In the rear of a motion base's floor frame, a socket housing 84 mm wide fills the gap between two 40 × 40 mm slotted profiles, whose long edges have a 4 mm radius, flush with their tops, and this part must join all three from above. From the middle of the gap, on the profiles' centreline, the housing has M4 threads at x = ±38 mm, y = -2 and +12 mm (y pointing into the frame); the profiles have 8 mm slots along y = 0 that take M6 nuts 16 mm long. Someone may trip over the supply lead and pull the housing outwards with 300 N, 20 mm below the frame's top, while a moving skirt passes 12 mm above that top and nothing may catch it; 100 are needed a year.

A flat plate across the joint does the work. I cut it by laser from 5 mm 6061, 122 mm long and as wide as the profiles, and anodise it. It stays 7 mm under the skirt, and every screw is countersunk so that nothing stands proud.

Four M4 screws hold the housing. One M6 screw at each end, at x = ±52 mm, goes into a slot nut. That is 10 mm from the profile's end, so the 16 mm nut lies wholly in its slot.

The pull tries to tip the housing and the plate about the inner edge of the profiles' flat tops, where their 4 mm radius begins. It acts 20 mm below the plate, and the M6 screws sit 20 - 4 = 16 mm from that edge, so the pair sees 300 × 20/16 = 375 N of tension, little for M6. The corners have a 3 mm radius, because hands and cables pass here.

CAD program (OpenSCAD, mm):

```openscad
// Housing bridge.

$fn = 96;

BOTH = [-1, 1];
PROFILE = 40;
PLATE_T = 5;
HOUSING_SCREWS = [for (s = BOTH, y = [-2, 12]) [s * 38, y]];
BRIDGE_L = 122;
BRIDGE_SCREW = 52;
CORNER_R = 3;
CLEAR = [[4, 4.5], [6, 6.6]];
SINK = 2.24;  // head of an ISO 10642 screw over its thread
eps = 0.01;

// Countersunk clearance hole, going down from its mouth at the origin.
module sunk(size, depth) {
    d = lookup(size, CLEAR);
    sink = SINK * size;
    sink_depth = (sink - d) / 2;

    translate([0, 0, -depth - eps])
        cylinder(d = d, h = depth + 2 * eps);
    translate([0, 0, -sink_depth])
        cylinder(r1 = d / 2, r2 = sink / 2 + eps, h = sink_depth + eps);
}

module housing_bridge() {
    difference() {
        linear_extrude(PLATE_T)
            offset(r = CORNER_R)
                square([BRIDGE_L - 2 * CORNER_R, PROFILE - 2 * CORNER_R], center = true);

        for (p = HOUSING_SCREWS)
            translate([p[0], p[1], PLATE_T])
                sunk(4, PLATE_T);

        for (s = BOTH)
            translate([s * BRIDGE_SCREW, 0, PLATE_T])
                sunk(6, PLATE_T);
    }
}

housing_bridge();
```
